- Electrical enclosure behind a robot's housing; 120 a year.
- Datum: a point on the housing's rear face, 215 mm above the floor; x right seen from the front, z up.
- Housing threads: M4 for 85 mm lid posts at (±152, -170) and (±152, 36); M4 for a rail at (-144, 0) and (124, 0); M3 for a board at x -54 and 76, z -155 and -105.
- The housing ends at z 73. A fifth lid post stands above it, at (120, 92).
- Cable grommets, 30 mm: (-70, -66), (104, -97), (-81, -165), (124, -165).
- M5 earth studs, 16 mm long, with flanges 6.5 mm wide and 0.8 mm high: (-106, -115), (139, -65), (24, -79).
- Seven M16 sockets face right; their nuts measure 19 mm across flats.
- Rail units stand up to 80.5 mm off the box's floor.
- The arm swings over at z 114.

The equipment is light and the housing behind it is thick, so the box only has to enclose. It is a pan of 1.5 mm DC01, 330 x 290 mm, laser-cut and folded on four sides. The corners stay open, which avoids welding. Powder coat covers it except at the earth points.

Posts, rail and board are screwed through clearance holes in its floor into the housing, which carries their weight. The fifth post stands above the housing and is held by the box alone.

The depth of 86.5 mm is floor plus lid posts, and leaves 4.5 mm behind the deepest rail unit. The top edge, at z 100, stays 14 mm below the arm.

Holes of 7 mm fit round the earth studs' flanges. These are lower than the sheet is thick, so that the nuts can clamp the box itself to earth. A plain M5 nut's face may measure only 6.9 mm, and finds no seat round a 7 mm hole, so an M5 washer, 10 mm wide and 1 mm thick, goes under each nut. The box is masked 12 mm wide round these holes before coating, so that the washer sits on bare steel. Sheet, washer and a 4.7 mm nut take up 7.2 mm of the 16 mm stud, and leave 8.8 mm for a cable lug and its nut.

The sockets' 16.2 mm holes are 24 mm apart, and nuts 22 mm across corners fit between each other.

The model, in build123d:

```python
"""Junction box. A pan with four folded walls and open corners; its floor lies on y = 0."""

from build123d import *

def grid(firsts, seconds):
    return [(a, b) for a in firsts for b in seconds]


def both(half, middle=0):
    return (middle - half, middle + half)


CLEARANCE = {3: 3.4, 4: 4.5, 5: 5.5, 6: 6.6, 8: 9}
COUNTERBORE = {3: 6.5, 4: 8, 5: 9.5, 6: 11}
GROMMET = (30, 24, 35, 2)
SHEET_T = 1.5
JBOX_LEFT, JBOX_RIGHT, JBOX_Z, JBOX_TOP, JBOX_D, DIN_Z = -184, 146, 25, 315, 86.5, 215
JBOX_W = JBOX_RIGHT - JBOX_LEFT
JBOX_POSTS, JBOX_PILLAR = grid(both(152), (-170, 36)), (120, 92)  # the pillar is the fifth post; its screw stands above the housing
JBOX_PORTS = [(-70, -66), (104, -97), (-81, -165), (124, -165)]  # for the arm's bus, the drives' supply, and the signals of the left and the right side
EARTH_STUDS = [(-106, -115), (139, -65), (24, -79)]
STUD_FLANGE = (6.5, 0.8)
INTERFACE_AT = (11, -130)
INTERFACE_HOLES = grid(both(65), both(25))
DIN_X = -10
DIN_SCREW_XS = both(134)
SOCKETS = {"Mains": (20, -36), "Control": (44, 12), "Stop": (20, 12), "Bus": (44, -36), "Lift command": (20, -12), "Turn command": (44, -12), "Reach command": (68, -12)}
HIGH = (Align.CENTER, Align.CENTER, Align.MAX)
CUT = Mode.SUBTRACT


def front(y, points):
    return [Pos(x, y, z) * Rot(90, 0, 0) for x, z in points]


def right(x, points):
    return [Pos(x, y, z) * Rot(0, 90, 0) for y, z in points]


def shifted(points, by):
    return [(a + by[0], b + by[1]) for a, b in points]


def drill(places, d, depth):
    with Locations(*places):
        Cylinder(d / 2, depth, align=HIGH, mode=CUT)


def clear(places, m, depth, sunk=0):
    """Clearance holes, counterbored so deep if sunk."""
    drill(places, CLEARANCE[m], depth)
    if sunk:
        drill(places, COUNTERBORE[m], sunk)


def outline(points, plane=Plane.XY, radius=0):
    """A polygon's sketch. A third number rounds that corner; radius rounds the others."""
    flat = [p[:2] for p in points]
    turning = sum(a[0] * b[1] - b[0] * a[1] for a, b in zip(flat, flat[1:] + flat[:1]))
    with BuildSketch(plane) as sketch:
        Polygon(*(flat if turning > 0 else flat[::-1]), align=None)
        for x, y, *own in points:
            if r := own[0] if own else radius:
                fillet(sketch.vertices().sort_by_distance((x, y, 0))[0], r)
    return sketch.sketch


def folded(points, thickness, bend, plane):
    """The section of a bent sheet that lies on the left of the line through the points; bend is the inside radius."""
    ways = [(Vector(*b) - Vector(*a)).normalized() for a, b in zip(points, points[1:])]
    near, far = [], []
    for point, a, b in zip(points, ways[:1] + ways, ways + ways[-1:]):
        mitre = Vector(-a.Y - b.Y, a.X + b.X) * (thickness / (1 + a.dot(b)))
        turn = a.cross(b).Z
        radii = (0, 0) if abs(turn) < 1e-9 else (bend + thickness, bend) if turn > 0 else (bend, bend + thickness)
        near.append((*point, radii[0]))
        far.append((point[0] + mitre.X, point[1] + mitre.Y, radii[1]))
    return outline(near + far[::-1], plane)


w, low, high, corner = JBOX_W / 2, JBOX_Z - DIN_Z, JBOX_TOP - DIN_Z, 2 * SHEET_T + 0.5
with BuildPart() as pan:
    extrude(folded([(-w, JBOX_D), (-w, 0), (w, 0), (w, JBOX_D)], SHEET_T, SHEET_T, Plane.XY.offset(low + corner)), high - low - 2 * corner)
    extrude(folded([(JBOX_D, high), (0, high), (0, low), (JBOX_D, low)], SHEET_T, SHEET_T, Plane.YZ), w - corner, both=True)
    clear(front(0, JBOX_POSTS + [(DIN_X + x, 0) for x in DIN_SCREW_XS]), 4, SHEET_T)
    clear(front(0, [JBOX_PILLAR]), 4, SHEET_T)
    drill(front(0, EARTH_STUDS), STUD_FLANGE[0] + 0.5, SHEET_T)  # a washer under each nut spans the hole, on bare steel
    clear(front(0, shifted(INTERFACE_HOLES, INTERFACE_AT)), 3, SHEET_T)
    drill(front(0, JBOX_PORTS), GROMMET[0], SHEET_T)
    drill(right(w, SOCKETS.values()), 16.2, SHEET_T)

result = pan.part
```
